- Shows the drive's rating for as long as the drive lasts, in a hall with oil mist and hosing down.
- Sits on a painted iron ring, Ø204 and 35.4 wide, with 0.5 mm chamfers at both edges.
- Two grooved pins Ø2 x 5, with 4 mm heads, hold it. Their holes lie 20° apart on one line round the ring, 1.5 mm off its middle.
- It must lie flat on the ring, without lifted corners that catch a cleaning cloth.
- No load beyond handling.
- 2,000 a year.

A label film could peel under oil and hosing, so the plate is metal: aluminium 5052-H32, which doesn't rust. At 0.46 mm it is thin enough to take the ring's curve easily.

The blank is cut by laser, which needs no die at 2,000 a year, then rolled so that it comes out at a 102 mm radius and lies on the ring without being forced. A bend to 102 mm strains its faces by only 0.46 / 204 = 0.23%, less than the 0.27% at which 5052-H32 yields, and it would spring back flat. So the rolls must bend it to about 38 mm, and the first pieces settle their setting. Tumbling takes off the burr that would cut a hand.

A blank plate would show no rating. So five lines between the pins' heads give 2 kW, 11:1, 95 N m, 182 r/min, 200 V, 11 A and IP65, engraved by laser 0.1 mm deep while the blank is still flat. At that depth the rating outlasts tumbling, oil and hosing, and leaves 0.36 mm of metal. The letters are about 2.5 mm high and the lines 5 mm apart, some 23 mm in all, where the heads leave about 36 - 4 = 32 mm. The lines run along the axis, to be read from beside the drive.

It is 25 wide. Centred on the line of the pins, that leaves 3.7 mm to the nearer edge of the ring, so the plate never overhangs the chamfer. Round the ring it measures 44 mm. The pins stand about 36 mm apart, close to the ends, and so hold the corners down. The holes are 2.3 mm, which gives the pins some room for error, while the 4 mm heads still cover them.

The part in build123d (millimetres):

```python
"""Rating plate. The ring's axis is z, and z = 0 is the line of the pins, 1.5 mm off the ring's middle.

The plate is drawn with its middle on +x, not at its 71 degrees round the ring."""

import math
from build123d import *

RING_D = 204
RATING_PLATE = (25, 44, 0.46)  # along the axis, round it, thickness
RATING_PLATE_AT = 71
RIVET_HOLE_D = 2.3
RIVET_SPAN = 20
RATING = ("2 kW 11:1", "95 N m", "182 r/min", "200 V 11 A", "IP65")  # at the output: 9.55 N m x 11 x 0.9, and 2000 r/min / 11
LETTER_SIZE, LINE_PITCH, ENGRAVED = 3.5, 5, 0.1  # the size of the type, whose capitals are about 2.5 high; the depth last


def polar(radius, angles):
    return [(radius * math.cos(math.radians(a)), radius * math.sin(math.radians(a))) for a in angles]


def outline(points, plane=Plane.XY):
    """A closed outline on a plane, with its corners rounded."""
    if sum(a[0] * b[1] - a[1] * b[0] for a, b in zip(points, points[1:] + points[:1])) < 0:
        points = points[::-1]
    with BuildSketch(plane) as sketch:
        Polygon(*[p[:2] for p in points], align=None)
        for radius in {p[2] for p in points if len(p) > 2}:
            fillet([sketch.vertices().sort_by_distance((*p[:2], 0))[0] for p in points if p[2:] == (radius,)], radius)
    return sketch.sketch


def section(points):
    return outline(points, Plane.XZ)


def annulus(bore, outside, start, end, edge=0):
    r, big = bore / 2, outside / 2
    if not edge:
        return section([(r, start), (big, start), (big, end), (r, end)])
    inner = [(r + edge, end), (r, end - edge), (r, start + edge), (r + edge, start)] if bore else [(0, end), (0, start)]
    return section([(big - edge, start), (big, start + edge), (big, end - edge), (big - edge, end), *inner])


def radial(angle, radius, z):
    """A place on a cylinder about the axis, with its z outward and its y along the axis."""
    (x, y), (u, v) = polar(1, (angle, angle + 90))
    return Location(Plane((radius * x, radius * y, z), x_dir=(u, v, 0), z_dir=(x, y, 0)))


RIVET_ANGLES = [RATING_PLATE_AT + side * RIVET_SPAN / 2 for side in (-1, 1)]

width, length, t = RATING_PLATE
arc = math.degrees(length / (RING_D / 2))
with BuildPart() as plate:
    revolve(annulus(RING_D, RING_D + 2 * t, -width / 2, width / 2).rotate(Axis.Z, -arc / 2), Axis.Z, arc)
    with BuildPart(mode=Mode.SUBTRACT):  # the rating, with its floor parallel to the curved face
        with BuildSketch(Plane((RING_D / 2 - 2, 0, 0), x_dir=(0, 0, -1), z_dir=(1, 0, 0))):
            for k, line in enumerate(RATING):
                with Locations((0, ((len(RATING) - 1) / 2 - k) * LINE_PITCH)):
                    Text(line, LETTER_SIZE)
        extrude(amount=3)
        Cylinder(RING_D / 2 + t - ENGRAVED, 2 * width, rotation=(0, 0, 180), mode=Mode.SUBTRACT)
    with Locations(*[radial(a - RATING_PLATE_AT, RING_D / 2 + t / 2, 0) for a in RIVET_ANGLES]):
        Cylinder(RIVET_HOLE_D / 2, 3 * t, mode=Mode.SUBTRACT)

result = plate.part
```
